On a picking robot's deck lie four beds, each on two 20 mm square rails. Long bolts hold the rails down to the frame. Between those bolts we want one rail of each bed tied to the thin deck sheet as well; that is your part, 20 a year.

Take the corner where the rail's outer side meets the deck as datum. The rail has two M5 threads, 26 mm apart along it and 10 mm up. The deck has one M4 thread, midway between them and 11 mm out from the rail. Button-head screws are used throughout. Nothing may stand above the rail's top.

The main bolts take the working forces. Allow 100 N of lift at the deck screw from vibration and from people pulling on the sheet. The place is open to dew, dust and plant sap.

An angle does this: one leg against the rail, one on the deck. I cut it from 1.5 mm stainless 304 and fold it once. It needs no paint, which screw heads would soon break through.

The lift of 100 N acts 9.5 mm from the upright leg, so the bend sees 950 N·mm. A width of 40 mm gives 40 x 1.5²/6 = 15 mm³ and 63 MPa, far below yield. The same width leaves metal beyond the two rail screws.

The upright leg is 18 mm high and ends 2 mm below the rail's top. The foot reaches 16 mm out, enough to carry the whole M4 head, which also clears the inside of the bend.

Holes are 5.5 mm for the M5 screws and 4.5 mm for the M4. That play takes up small errors between rail and sheet. Tumbling removes sharp edges where hands reach.

The model, in OpenSCAD:

```openscad
// Bed cleat.

$fn = 96;
eps = 0.01;

CLEAR_4 = 4.5;
CLEAR_5 = 5.5;
BED_RAIL = 20;
CLEAT_SCREWS = 26;
CLEAT_FOOT = 11;

width = 40;
height = 18;
t = 1.5;
radius = t;


function arc(c, r, from, to, steps = $fn / 4) =
    [for (i = [0 : steps])
        let (a = from + (to - from) * i / steps)
        c + r * [cos(a), sin(a)]];


// The section of bent sheet.
module folded(length, height, t, radius) {
    outer = radius + t;
    c = [outer, outer];
    polygon(concat(
        [[0, height]],
        arc(c, outer, 180, 270),
        [[length, 0], [length, t]],
        arc(c, radius, 270, 180),
        [[t, height]]
    ));
}


difference() {
    translate([0, width / 2, 0])
        rotate([90, 0, 0])
            linear_extrude(width)
                folded(CLEAT_FOOT + 5, height, t, radius);

    for (s = [-1, 1])
        translate([-eps, s * CLEAT_SCREWS / 2, BED_RAIL / 2])
            rotate([0, 90, 0])
                cylinder(d = CLEAR_5, h = t + 2 * eps);

    translate([CLEAT_FOOT, 0, -eps])
        cylinder(d = CLEAR_4, h = t + 2 * eps);
}
```
